A drone's battery is switched on by a finger at its tail, and this part passes the push through the wall to a small switch inside while keeping dust out. The wall has a 9 mm hole, is 1.05 mm thick there and lies 0.25 mm below the surface around it; the switch's plunger waits about 3 mm behind the wall's inner face. The part goes in from inside before the battery is closed for good, must return by itself for the life of the pack, and is needed 2,000 times a year.

A hard button would need a spring, a guide and a seal. One piece of silicone is all three.

It grips the wall like a grommet. A neck of 9.1 mm fills the 9 mm hole, with a flange of 11.5 mm inside and a lip of 10.4 mm outside. The lip is only 0.7 mm larger than the hole all round, so it can be squeezed through from inside; the broader flange keeps the button from being pulled out. The same softness lets the lip strip out of the pressing mould.

In the middle, a cap and a 3.2 mm stem hang on a web 0.55 mm thick and about 2.2 mm wide all round. The web bends and brings the stem back. The stem ends 2.15 mm behind the wall, so some 0.8 mm is free before it meets the switch and a light knock does nothing. The cap stands 0.9 mm proud of the tail, enough to find by touch.

The model, in FreeCAD:

```python
"""Battery button. Z points out of the case's rear wall, from its inner face. Flange and lip grip the wall; the cap and its stem spring back on a thin web."""

import math
import FreeCAD as App
import Part
from FreeCAD import Vector

PACK_WALL = 1.3
BUTTON_D = 9
TAIL_RECESS = 0.25
BUTTON_WEB, BUTTON_LIP, BUTTON_CAP_H, BUTTON_STEM_D, BUTTON_REACH = 0.55, 0.7, 0.6, 3.2, 2.15


def section(*points):
    """A half section through (radius, height) or (radius, height, corner radius), to revolve about Z."""
    corners = [Vector(p[0], 0, p[1]) for p in points]
    count = len(corners)
    ends = []
    for k, point in enumerate(points):
        tip = corners[k]
        radius = point[2] if len(point) > 2 else 0
        come = (tip - corners[k - 1]).normalize()
        go = (corners[(k + 1) % count] - tip).normalize()
        turn = come.getAngle(go)
        reach, rise = radius * math.tan(turn / 2), radius * (1 / math.cos(turn / 2) - 1)
        ends.append((tip - come * reach, tip + (go - come).normalize() * rise, tip + go * reach))
    edges = []
    for (start, middle, end), following in zip(ends, ends[1:] + ends[:1]):
        if (end - start).Length > 1e-6:
            edges.append(Part.Arc(start, middle, end).toShape())
        edges.append(Part.LineSegment(end, following[0]).toShape())
    return Part.Face(Part.Wire(edges))


neck, stem, wall = BUTTON_D / 2 + 0.05, BUTTON_STEM_D / 2, PACK_WALL - TAIL_RECESS
room, flange, lip, face = neck - 0.7, neck + 1.2, BUTTON_D / 2 + BUTTON_LIP, wall + BUTTON_WEB
button = section((0, -BUTTON_REACH), (1.1, -BUTTON_REACH), (stem, -0.7), (stem, wall, 0.3), (room, wall, 0.3), (room, -0.7), (flange, -0.7), (flange, 0),
                 (neck, 0), (neck, wall), (lip, wall), (lip, face, 0.3), (stem + 0.3, face), (stem + 0.1, face + BUTTON_CAP_H, 0.5), (0, face + BUTTON_CAP_H)
                 ).revolve(Vector(0, 0, 0), Vector(0, 0, 1), 360)

result = button
Part.show(result)
```
